- Holds an end-of-travel buffer at the right distance from its stop block, so that a robot's carriage stops where it should.
- Stop block: flat aluminium face with a tapped M8 hole that takes 14 mm of thread. The face's top edge is 12 mm above the hole's axis and rounded to 3 mm.
- Buffer: 40 mm in diameter, on a steel plate with an M8 stud 14 mm long, on the same axis.
- Distance from the stop block's face to the buffer's plate: 25 mm.
- Load: 7 kN along the axis in an overrun.
- Must be tightened and removed by hand tools with the block in place.
- Required: 40 a year.

The post is a 25 mm spacer with an M8 stud at one end and an M8 hole at the other, so it screws in between buffer and block without extra fasteners.

At 32 mm diameter it stands out past the top of the block's face, which is flat only to 9 mm above the axis. It presses on the aluminium over about 620 mm², and 7 kN gives 11 MPa on average, which the aluminium bears easily. The stud only locates it; the shoulder carries the blow. An undercut behind the thread lets that shoulder seat flat.

Everything is round and threaded, so it is turned from free-cutting steel bar and parted off. The tapped hole with its drill point is about 20 mm deep and stays inside the 25 mm body.

A 6 mm cross hole, 8 mm deep, takes a tommy bar. It stops about 2 mm short of the internal thread.

CAD program (build123d, mm):

```python
"""Buffer post."""

from functools import cache
from math import ceil, radians, tan
from build123d import *

RIGHT = (1, 0, 0)
BACK = (0, 1, 0)
UP = (0, 0, 1)
LEAD_IN = 0.5
PITCH = {3: 0.5, 4: 0.7, 5: 0.8, 6: 1, 8: 1.25, 10: 1.5, 12: 1.75, 16: 1.5}
BIG_BUFFER = (40, 60, 8, 14)
TRAVERSE = (-300, 1620)
BEAM_TIP_Y = -1980
END_PLATE_T = 20
POST_D = 32
TOMMY_HOLE = (6, 8)
FRAME_Y, FRAME_WIDTH = -1452, 326


def frame(origin, z=UP, x=None):
    """A place whose z, and x if it matters, point the given ways."""
    return Plane(origin=origin, z_dir=z, x_dir=x or (BACK if abs(z[0]) > 0.5 else RIGHT)).location


BEAM_Y = (BEAM_TIP_Y, FRAME_Y + FRAME_WIDTH / 2 + TRAVERSE[1] + BIG_BUFFER[1] - END_PLATE_T)
POST_LENGTH = FRAME_Y - FRAME_WIDTH / 2 + TRAVERSE[0] - BIG_BUFFER[1] - (BEAM_Y[0] - END_PLATE_T)


def shape(plane, *corners):
    """A polygon of corners (x, y) or (x, y, radius)."""
    with BuildSketch(plane) as sketch:
        Polygon(*[c[:2] for c in corners], align=None)
        for x, y, radius in (c for c in corners if len(c) == 3):
            fillet(sketch.vertices().sort_by_distance((x, y, 0))[0], radius)
    return sketch.sketch


def turned(*corners):
    """Adds a body of revolution about z, from corners (diameter, z) or (diameter, z, radius)."""
    revolve(shape(Plane.XZ, *[(d / 2, *rest) for d, *rest in corners]), Axis.Z)


@cache
def hole_form(*corners):
    """The room that a stepped hole takes, from corners (diameter, depth)."""
    with BuildPart() as form:
        turned((0, -corners[0][1]), *[(d, -depth) for d, depth in corners], *([(0, -corners[-1][1])] if corners[-1][0] else []))
    return form.part


def holes(places, *corners):
    with Locations(*places):
        add(hole_form(*corners), mode=Mode.SUBTRACT)


def drilled(places, d, depth):
    holes(places, (d, 0), (d, depth))


def drill_point(d):
    return d / 2 / tan(radians(59))


def threaded(places, d, engaged, through=None):
    """Tapped holes for so much thread: blind, or through a wall of that thickness."""
    if through:
        return drilled(places, d, through)
    thread, core = ceil(engaged + 1.5 * PITCH[d]), round(d - PITCH[d] + 0.01, 1)
    depth = thread + 2 * PITCH[d]
    holes(places, (d, 0), (d, thread), (core, thread), (core, depth), (0, depth + drill_point(core)))


def post_profile():
    stud, length = BIG_BUFFER[2:]
    return [(0, -length), (stud - 2, -length), (stud, 1 - length), (stud, -3), (stud - 2, -3), (stud - 2, 0), (POST_D, 0), (POST_D, POST_LENGTH - LEAD_IN), (POST_D - 2 * LEAD_IN, POST_LENGTH), (0, POST_LENGTH)]


d, depth = TOMMY_HOLE
with BuildPart() as post:
    turned(*post_profile())
    threaded([Pos(0, 0, POST_LENGTH)], *BIG_BUFFER[2:])
    holes([frame((POST_D / 2, 0, POST_LENGTH / 2), RIGHT)], (d, 0), (d, depth), (0, depth + drill_point(d)))

result = post.part
```
